Two box beams carry a 20 t rail cart, and this part closes the underside of one. The beam's two 12 mm webs stand 220 mm apart over their outsides, and cross members meet the part's edge 125 mm from the beam's centreline. Lengthwise from the beam's middle, an upright plate faces it at 2,193 mm at each end, and a wheel's axle lies at 2,350 mm. The wheel is 110 mm wide and 394 mm across its flange. It reaches through that upright plate, with its axle 17 mm above this part's top. Bending pulls the part with up to 430 kN at mid-length. The rail also pushes each wheel sideways, for which allow 8 kN; the upright plate's foot must be held against it. 80 a year.

Tension at mid-length sets the section. 250 mm of width meets the cross members, and at 20 mm thick the stress is 430 kN / 5,000 mm² = 86 MPa, comfortable for S235.

The ends are the harder part. The wheel reaches 40 mm past the upright plate, so a square end would foul it. Stopping the flange short would leave only the thin webs to hold the plate's foot sideways. I fork each end round the wheel instead. The slot is 130 mm wide and 48 mm deep, which leaves 10 mm either side of the wheel and 8 mm behind it. The two prongs are 60 mm wide and reach the upright plate, where they are welded. Sharing 8 kN, each bends at about 16 MPa.

The slot's inner corners have a 10 mm radius to avoid a sharp notch. The outline, 4,386 mm long, is laser cut in one piece on a long table, so there is no joint in the tension flange.

The model, in FreeCAD:

```python
"""Bottom flange. Each end is forked round a wheel, and braces the foot of its upright plate against the rail's side thrust.

Origin: the beam's middle, at half the thickness, so the part's top is z = 10; x runs along the beam.
"""

import FreeCAD as App
import Part
from FreeCAD import Vector

PLATE = 12  # thickness of the upright plate
BEAM_W = 250
FLANGE_T = 20
WHEELBASE = 4700
AXLE_Y = WHEELBASE / 2
HOUSING_FACE = 125
BACK_SEAT_T = 18
SHIM_T = 2  # between the wheel's bearing housing and its seat on the upright plate
WHEEL_SLOT = 130
CORNER_V = HOUSING_FACE + SHIM_T + BACK_SEAT_T
POCKET_V, POCKET_R = 205, 10  # from the axle to the slot's inner end; radius of the slot's corners

end = AXLE_Y - CORNER_V - PLATE
flange = Part.makeBox(2 * end, BEAM_W, FLANGE_T, Vector(-end, -BEAM_W / 2, -FLANGE_T / 2))

for x in (-AXLE_Y, AXLE_Y):
    slot = Part.makeBox(2 * POCKET_V, WHEEL_SLOT, 2 * FLANGE_T, Vector(x - POCKET_V, -WHEEL_SLOT / 2, -FLANGE_T))
    upright_edges = [e for e in slot.Edges if e.BoundBox.ZLength > FLANGE_T]
    flange = flange.cut(slot.makeFillet(POCKET_R, upright_edges))

result = flange
Part.show(result)
```
